A water motor inside a building drives a gong hammer outside it. Design the shaft between them, with z = 0 at its motor end.

- The impeller, its bore 0.08 mm tighter than the shaft, is pressed over the first 8 mm and must seat at z = 8. An M4 × 10 screw holds it through a 2.5 mm floor in its hub.
- Two plain bushes, 8.05 mm in bore, stand at z = 8.3 to 13.8 and 263.8 to 269.3.
- The hammer arm has an 8 mm bore and sits at z = 270 to 280, flush with the shaft's end. An M5 set screw at z = 275 locks it.

The jet pushes with up to 43 N at 38 mm radius, in the plane z = −4.7. Neither impeller nor arm may slip round. One end is in water and the other in the weather. 1,200 a year.

Water at one end and weather at the other call for stainless, here 304. Drawn 5/16 in bar measures 7.94 mm and runs in the 8.05 mm bushes as it comes. It is sawn to 280 mm, and only its ends are machined.

Each end has a flat 8 mm long that leaves 7 mm of thickness. At the motor the flat drives the impeller, and the step where it ends is the seat at z = 8. At the other end the set screw bears on the flat, so the arm can't creep round.

The motor end is tapped M4, 10 mm deep. The screw reaches in 7.5 mm, so it clamps the hub before it bottoms.

The jet's torque is 43 × 0.038 = 1.6 Nm. The weakest place is the flatted, tapped end. The flat lies 3.03 mm from the axis. Taken as a 6.06 mm tube with a 4 mm hole, the end sees 16 × 1,640 × 6.06 / (π × (6.06⁴ − 4⁴)) = 46 MPa. Bending where the flat ends is 43 × 12.7 mm = 0.55 Nm, about 31 MPa in the same section. Together they come to √(31² + 3 × 46²), about 86 MPa, and 304 yields at 205 MPa or more.

The model, in CadQuery:

```python
"""Motor shaft."""

import cadquery as cq

SHAFT_D = 7.94
SHAFT_FLAT = 7
SHAFT_L = 280
FLAT_L = 8
SHAFT_TAP = 10

shaft = cq.Workplane("XY").circle(SHAFT_D / 2).extrude(SHAFT_L)

for z in (0, SHAFT_L - FLAT_L):
    flat = (
        cq.Workplane("XY", origin=(0, 0, z))
        .center(0, SHAFT_FLAT)
        .rect(SHAFT_D, SHAFT_D)
        .extrude(FLAT_L)
    )
    shaft = shaft.cut(flat)

shaft = shaft.cut(cq.Workplane("XY").circle(4 / 2).extrude(SHAFT_TAP))
shaft = shaft.cut(cq.Workplane("XY").circle(3.3 / 2).extrude(SHAFT_TAP + 2))

result = shaft
```
